Long forks roll out of our loading dock on steel tracks 60 mm wide, and something must keep them in line. The rollers are 54 mm in diameter and 58 long, with a groove 16 wide and 5 deep round the middle. They bear on the track on both sides of that groove. Please design what runs in the groove.

A track piece is 3,716 mm long, and its neighbour follows directly or after a short gap. A fork is welded up to 15 m and may be 3 mm out of straight. Side forces are small, since the forks are pushed straight, but grit collects on the tracks. We build 96 of these track pieces a year.

A plain flat bar along the track's middle is enough. It is 8 x 4 mm in S235, sawn to the track's own 3,716 mm, so that each track gets one piece.

The 8 mm width leaves 4 mm on either side in the 16 mm groove, more than the 3 mm by which a fork may be out of straight. A tight strip would make the rollers climb or scrub. The 4 mm height stays 1 mm off the groove's bottom, so the rollers keep their load on the track and not on the strip.

The bar needs no machining, since its rolled edges only touch the groove's flanks now and then. It is welded to the track and painted with it. The beads must stay small: an ordinary 3 mm fillet would leave only 1 mm of the 4 mm beside the strip, and the rollers would ride up on it. So weld stitches 20 mm long, every 300 mm on alternate sides and at both ends, and grind each back to 1 mm from the strip's side. That leaves the 3 mm that a fork may need, and is strong enough for the small side forces.

CAD program (CadQuery, mm):

```python
"""Guide strip."""

import cadquery as cq

MID_Y = 7303
HEAD_Y = 14875
TRACK_GAP = 140
TRACK_LENGTH = (HEAD_Y - MID_Y - TRACK_GAP) / 2
GUIDE_STRIP = (8, 4, TRACK_LENGTH)  # keeps the fork rollers in line

result = cq.Workplane("XY").box(*GUIDE_STRIP, centered=(True, True, False))
```
